- Carries the rotor of a 400 W servo motor and drives a belt pulley, up to 5000 rpm.
- All stations are from the mounting face, rearward plus.
- Output end: 14 h6, from -30 mm; key 5 x 5 x 20; M5 end thread 10 mm deep. A seal lip runs on 14 mm at about 2 mm.
- Front bearing: 15 mm bore, 6.5 to 17.5 mm. It takes thrust both ways, with a 15 x 1 circlip in front of it.
- Magnet core: 16.97 mm bore, 23.5 to 67 mm, put on from the rear.
- Rear bearing: 10 mm bore, 71 to 79 mm.
- Encoder hub: 6 mm bore, 83.75 to 90.75 mm, slid into place and then fixed.
- Loads: 245 N across at -15 mm, 98 N along, 3.6 N m.
- Both inner rings must sit tight. 100,000 a year.

Everything has to slide on from one end or the other, so the diameters fall both ways from a 20 mm collar: 15 and 14 mm forward; 17, 13, 10 and 6 mm rearward. The collar fills the 6 mm between front bearing and magnet core and stops both.

C45 is turned from bar and ground between centres. The rear stub has a 60° centre 2.5 mm across. At the tip, the grinder's point would bear on the thread's edge if the M5 hole opened square, so its mouth has a 60° countersink 8 mm across; it goes 2.6 mm deep and ends 0.9 mm short of the keyway. The thread still reaches 10 mm from the tip, and the 7.4 mm of it below the countersink is about 1.5 times the screw's diameter, enough in steel. The bearing seats are up to 0.01 mm over their bores for a light press fit. An undercut 0.2 mm deep at each shouldered seat lets the grinding wheel run out and the ring sit flat.

Bending is highest near the front bearing: 105 N x 58.7 mm on the 14.6 mm undercut gives 20 MPa, little for C45. The circlip groove leaves the clip 0.05 mm of play. The keyway is 3 mm deep, so its floor stays 1.5 mm clear of the M5 thread. The stub is 5.99 mm, so the hub slides with little play.

CAD program (FreeCAD, mm):

```python
"""Shaft. The keyway faces +x."""

import math
import FreeCAD as App
import Part
from FreeCAD import Vector

TAP_DRILL = {2: 1.6, 2.5: 2.05, 3: 2.5, 5: 4.2}
PITCH = {2: 0.4, 2.5: 0.45, 3: 0.5, 5: 0.8}
FRONT_BEARING = (15, 35, 11)  # 6202
FRONT_BEARING_Z = 6.5
COLLAR_Z = FRONT_BEARING_Z + FRONT_BEARING[2]
REAR_BEARING = (10, 26, 8)  # 6000
REAR_BEARING_Z = 71
WAVE_Z = REAR_BEARING_Z + REAR_BEARING[2]
SHAFT_D, SHAFT_OUT, END_THREAD = 14, 30, 10  # shaft end 14 h6 x 30 to IEC 60072, with an M5 end thread
KEY_WIDE = 5
KEY_LONG = 20
KEYWAY_DEEP = 3
KEY_Z = -16.5
KEYWAY_WIDE = KEY_WIDE - 0.02  # P9
CLIP_THICK, GROOVE_D, GROOVE_WIDE, CLIP_LAND, END_PLAY = 1, 14.3, 1.1, 1.15, 0.05  # DIN 471 15 x 1
GROOVE_Z = FRONT_BEARING_Z - CLIP_THICK - END_PLAY
COLLAR_D, CORE_SEAT_D, BACK_D, STUB_D, STUB_Z, CENTRE_D = 20, 17, 13, 5.99, 90.5, 2.5
TIP_CENTRE_D = 8  # the M5 thread's mouth, countersunk at 60 degrees for the grinder's point
BEARING_GRIP = 0.01  # ground to h5 from here, the seats lie 0.002 to 0.010 over their bearings' bores
FRONT_SEAT_D, REAR_SEAT_D = FRONT_BEARING[0] + BEARING_GRIP, REAR_BEARING[0] + BEARING_GRIP
UNDERCUT_WIDE, UNDERCUT_DEEP = 1.2, 0.2
CORE_RIM = 1.5
STACK_Z = 25
STACK = 42
CORE_Z = STACK_Z - CORE_RIM


def tan(degrees):
    return math.tan(math.radians(degrees))


def half_section(points):
    """A section (radius, z) to revolve about Z."""
    corners = [Vector(r, 0, z) for r, z in points]
    return Part.Face(Part.makePolygon(corners + corners[:1]))


def drilled_depth(d, depth):
    return depth + 4 * PITCH[d]


def blind_thread(d, depth):
    """A tapped hole with its drilled end, from z = 0 downward."""
    core, deep = TAP_DRILL[d] / 2, drilled_depth(d, depth)
    section = half_section([(0, 0), (d / 2, 0), (d / 2, -depth), (core, -depth), (core, -deep), (0, -deep - core * tan(20))])
    return section.revolve(Vector(0, 0, 0), Vector(0, 0, 1), 360)


def shaft_profile():
    """(radius, z) from the tip to the rear stub; each ground seat ends in an undercut."""
    out, front, collar, core, back, rear, stub = (d / 2 for d in (SHAFT_D, FRONT_SEAT_D, COLLAR_D, CORE_SEAT_D, BACK_D, REAR_SEAT_D, STUB_D))
    land, groove, core_end, rear_end = GROOVE_Z - CLIP_LAND, GROOVE_D / 2, STACK_Z + STACK, WAVE_Z + 1

    def undercut(r, z, way):
        return [(r, z + way * UNDERCUT_WIDE), (r - UNDERCUT_DEEP, z + way * UNDERCUT_WIDE), (r - UNDERCUT_DEEP, z)][::-way]

    return [
        (out - 0.7, -SHAFT_OUT), (out, 0.7 - SHAFT_OUT), (out, land - 0.5), (front, land),
        (front, GROOVE_Z), (groove, GROOVE_Z), (groove, GROOVE_Z + GROOVE_WIDE), (front, GROOVE_Z + GROOVE_WIDE), *undercut(front, COLLAR_Z, -1),
        (collar, COLLAR_Z), (collar, CORE_Z), *undercut(core, CORE_Z, 1), (core, core_end - 0.5), (core - 0.5, core_end),
        (back, core_end), (back, REAR_BEARING_Z), *undercut(rear, REAR_BEARING_Z, 1), (rear, rear_end - 0.5), (rear - 0.5, rear_end),
        (stub, rear_end), (stub, STUB_Z - 0.3), (stub - 0.3, STUB_Z)]


def keyway():
    x, y, half = SHAFT_D / 2 - KEYWAY_DEEP, KEYWAY_WIDE / 2, KEY_LONG / 2
    low, high = KEY_Z - half + y, KEY_Z + half - y
    outline = Part.Wire([
        Part.LineSegment(Vector(x, y, low), Vector(x, y, high)).toShape(),
        Part.Arc(Vector(x, y, high), Vector(x, 0, KEY_Z + half), Vector(x, -y, high)).toShape(),
        Part.LineSegment(Vector(x, -y, high), Vector(x, -y, low)).toShape(),
        Part.Arc(Vector(x, -y, low), Vector(x, 0, KEY_Z - half), Vector(x, y, low)).toShape()])
    return Part.Face(outline).extrude(Vector(KEY_WIDE, 0, 0))


shaft = half_section([(0, -SHAFT_OUT), *shaft_profile(), (0, STUB_Z)]).revolve(Vector(0, 0, 0), Vector(0, 0, 1), 360)

end_thread = blind_thread(5, END_THREAD)
end_thread.Placement = App.Placement(Vector(0, 0, -SHAFT_OUT), App.Rotation(Vector(1, 0, 0), 180))
shaft = shaft.cut(end_thread)
shaft = shaft.cut(Part.makeCone(TIP_CENTRE_D / 2, 0, TIP_CENTRE_D / 2 / tan(30), Vector(0, 0, -SHAFT_OUT)))
shaft = shaft.cut(Part.makeCone(CENTRE_D / 2, 0, CENTRE_D / 2 / tan(30), Vector(0, 0, STUB_Z), Vector(0, 0, -1)))
shaft = shaft.cut(keyway())

result = shaft
Part.show(result)
```
